The last gear of a micro servo joins the drive, the output shaft and the angle sensor. Zero is the case's front face, z rearward, on the output axis.

- Driver: 8 teeth, module 0.45, 25 degrees, 0.81 mm thick on the pitch circle, tip radius 2.34, root radius 1.40; axis 6.4 away, z 8.15 to 12.75. Ratio 20:8, backlash 0.054, root clearance 0.07.
- Shaft from the front: 4.2 mm, to z 11.8. From z 9.1 it has 15 flutes on a 16 pitch, the top one missing; root 3.8 mm, floor 0.25 wide, flanks 35 degrees. A 1.2 mm thread-forming screw comes through it to z 15.2.
- Bearing 4 x 7 x 2 from z 12.85; inner ring 4.8 mm outside.
- Sensor from z 15.2 to 17.2: D-shaped hole, 3.52 mm, flat 1.41 above the axis.

Fixed stops stand at z 8.35. The room's radius is 5.07 at the wheel's rear. Peak 0.33 N m, 127 rpm; 200,000 yearly.

One acetal moulding does all three jobs, so nothing can slip between the teeth and the sensor's tail.

The driver's root allows a tip radius of 4.93 mm, which leaves 0.14 mm to the room's wall. At 0.33 N m the 20 teeth carry 0.33 / 0.00457 = 72 N, so the wheel is 4.3 mm wide, 0.1 mm behind the stops.

In front is a 4.22 mm socket. A plain pilot centres the shaft before 15 ribs enter its flutes. The ribs stand slightly proud, so their flanks are tight and the joint has no play. The missing flute allows one position only.

The screw gets a 0.96 mm pilot in the socket's floor and 3.4 mm of thread. The pilot runs on through the tail.

Behind, a 4.6 mm shoulder meets only the bearing's inner ring. The journal is 3.98 mm, and a D-shaped tail, 3.5 mm with its flat at 1.4, ends at z 16.8 inside the sensor.

The part in CadQuery (millimetres):

```python
"""Output gear."""

import math
import cadquery as cq

LEAD_IN, SEAT_LEAD_IN = 0.15, 0.3
UP = 90
BACKLASH, ROOT_CLEARANCE = 0.12, 0.15  # in modules; small, to keep the teeth short and thick
LAST_MESH = dict(
    module=0.45, angle=25, centres=6.4, counts=(8, 20), tips=(2.34, 4.93), thick=1.8, fillets=(0.52, 0.58),
    backlash=BACKLASH, clearance=ROOT_CLEARANCE, way=UP,
)
SLIP_PLAY = 0.02
PRESS = 0.03
END_PLAY = 0.1
FIRST_Z, FIRST_WIDE = 1.45, 0.8
SECOND_WIDE, THIRD_WIDE, CLUTCH_WIDE, OUTPUT_WIDE = 0.8, 1.1, 2.9, 4.3
THRUST_PLAY = 0.05  # end play at each thrust face of the drive's gears further forward
WHEEL_GAP, OUTPUT_GAP = 0.2, 0.3  # the first is left between the wheels further forward when they have floated toward each other, the second is in front of this one
SECOND_Z = FIRST_Z + FIRST_WIDE + 3 * THRUST_PLAY + WHEEL_GAP
THIRD_Z = SECOND_Z + SECOND_WIDE + 4 * THRUST_PLAY + WHEEL_GAP
CLUTCH_Z = THIRD_Z + THIRD_WIDE + 3 * THRUST_PLAY + WHEEL_GAP
OUTPUT_Z = CLUTCH_Z + CLUTCH_WIDE + OUTPUT_GAP
FLOOR = OUTPUT_Z + OUTPUT_WIDE + END_PLAY
REAR_BEARING_BORE = 4
BEARING_WIDE = 2
SHAFT_D = 4.2
SPLINE_Z, SPLINE_END, SPLINE_ROOT, SPLINE_LEAD_IN = 9.1, 11.8, 3.8, 0.25
FLUTES, FLUTE_FLOOR, FLUTE_FLANK = 16, 0.25, 35
SHOULDER_D, TAIL_D, TAIL_FLAT, TAIL_END = 4.6, 3.5, 1.4, 16.8
HORN_SCREW_D = 1.2
PILOT_IN_ACETAL = 0.8
SCREW_CLEAR = 1.3


def lean(length, angle):
    return length * math.tan(math.radians(angle))


def rearward(z):
    return cq.Workplane("XY", origin=(0, 0, z))


def polar(r, angle):
    return cq.Vector(r * math.cos(angle), r * math.sin(angle), 0)


def involute(angle):
    return math.tan(angle) - angle


def gear_pair(module, angle, centres, counts, tips, thick, fillets, backlash, clearance, way):
    """Pinion and wheel of a mesh. The pinion shows the wheel a tooth, and the wheel shows it a gap."""
    angle, both = math.radians(angle), sum(counts)
    working = math.acos(module * both / 2 * math.cos(angle) / centres)
    wheel_thick = math.pi + both * (involute(working) - involute(angle)) - backlash - thick
    firsts = math.radians(way), math.radians(way + 180 + 180 / counts[1])
    pair = []
    thicks = thick, wheel_thick
    for count, tip, mate_tip, thick, rounding, first in zip(counts, tips, reversed(tips), thicks, fillets, firsts):
        base = module * count / 2 * math.cos(angle)
        root = centres - mate_tip - clearance * module
        foot = max(base + module / 100, root + rounding * module)
        pair.append((count, base, root, foot, tip, thick / count + involute(angle), first))
    return pair


CLUTCH_PINION, OUTPUT_WHEEL = gear_pair(**LAST_MESH)


def gear_outline(plane, teeth):
    """Involute flanks, joined by full root fillets that run tangent into them."""
    count, base, root, foot, tip, half_at_base, first = teeth

    def half(r):
        return half_at_base - involute(math.acos(base / r))

    def side(r, middle, way):
        p = polar(r, middle + way * half(r))
        return p.x, p.y

    step, slant = 2 * math.pi / count, math.acos(base / foot)
    half_gap = step / 2 - half(foot)
    handle = 4 / 3 * (foot * math.cos(half_gap) - root) / math.cos(half_gap + slant)
    radii = [foot + (tip - foot) * share for share in (0, 0.12, 0.35, 0.65, 1)]
    outline = plane
    for k in range(count):
        middle = first + k * step
        start, end, gap = side(foot, middle, 1), side(foot, middle + step, -1), middle + step / 2
        leave = cq.Vector(*start, 0) - polar(handle, gap - half_gap - slant)
        arrive = cq.Vector(*end, 0) - polar(handle, gap + half_gap + slant)
        outline = (
            outline.spline([side(r, middle, -1) for r in radii])
            .threePointArc(side(tip, middle, 0), side(tip, middle, 1))
            .spline([side(r, middle, 1) for r in reversed(radii)])
            .bezier([start, (leave.x, leave.y), (arrive.x, arrive.y), end])
        )
    return outline.close()


def bore(z, d, deep, mouth):
    """Cutter for a hole with a 45 degree lead-in, sunk rearward from z."""
    lead = (mouth - d) / 2
    return (
        cq.Workplane("XZ", origin=(0, 0, z))
        .polyline([(0, 0), (d / 2 + lead, 0), (d / 2, lead), (d / 2, deep), (0, deep)])
        .close()
        .revolve(360, (0, 0, 0), (0, 1, 0))
    )


def ribs(plane, long, press):
    """The ribs that fill the gaps of the output shaft's spline."""
    step, deep = 360 / FLUTES, SHAFT_D - SPLINE_ROOT
    mouth = FLUTE_FLOOR / 2 + lean(deep, FLUTE_FLANK)
    rib = (
        cq.Workplane("XY")
        .polyline([(0, -FLUTE_FLOOR / 2), (deep, -mouth), (deep, mouth), (0, FLUTE_FLOOR / 2)])
        .close()
        .extrude(long)
        .val()
    )
    return plane.polarArray((SPLINE_ROOT - press) / 2, UP + step, step, FLUTES - 1, fill=False).eachpoint(lambda loc: rib.moved(loc))


def single_flat(plane, d, flat):
    """A D-shaped section, its flat so far above the axis."""
    half = math.sqrt((d / 2) ** 2 - flat ** 2)
    return plane.moveTo(-half, flat).threePointArc((0, -d / 2), (half, flat)).close()


tail_z = FLOOR + BEARING_WIDE + END_PLAY
gear = gear_outline(rearward(OUTPUT_Z), OUTPUT_WHEEL).extrude(OUTPUT_WIDE)

# Shoulder, rear journal and the sensor's tail
gear = (
    gear.union(rearward(OUTPUT_Z).circle(SHOULDER_D / 2).extrude(FLOOR - OUTPUT_Z))
    .union(rearward(OUTPUT_Z).circle((REAR_BEARING_BORE - SLIP_PLAY) / 2).extrude(tail_z - OUTPUT_Z))
    .faces(">Z").edges().chamfer(LEAD_IN)
    .union(single_flat(rearward(tail_z), TAIL_D, TAIL_FLAT).extrude(TAIL_END - tail_z))
    .faces(">Z").edges().chamfer(SEAT_LEAD_IN)
)

# Socket for the output shaft: a plain pilot, then the spline's ribs, tight on their flanks, and the screw's hole in the floor
rib_lead_in = cq.Solid.makeCone(
    (SHAFT_D + SLIP_PLAY) / 2, SPLINE_ROOT / 2 - END_PLAY, 2 * SPLINE_LEAD_IN, pnt=cq.Vector(0, 0, SPLINE_Z)
)
gear = (
    gear.cut(bore(OUTPUT_Z, SHAFT_D + SLIP_PLAY, SPLINE_END - OUTPUT_Z, SHAFT_D + 2 * SPLINE_LEAD_IN))
    .union(ribs(rearward(SPLINE_Z + END_PLAY), SPLINE_END - SPLINE_Z, PRESS))
    .cut(cq.Workplane(obj=rib_lead_in))
    .cut(bore(SPLINE_END, PILOT_IN_ACETAL * HORN_SCREW_D, TAIL_END - SPLINE_END, SCREW_CLEAR))
)

result = gear
```
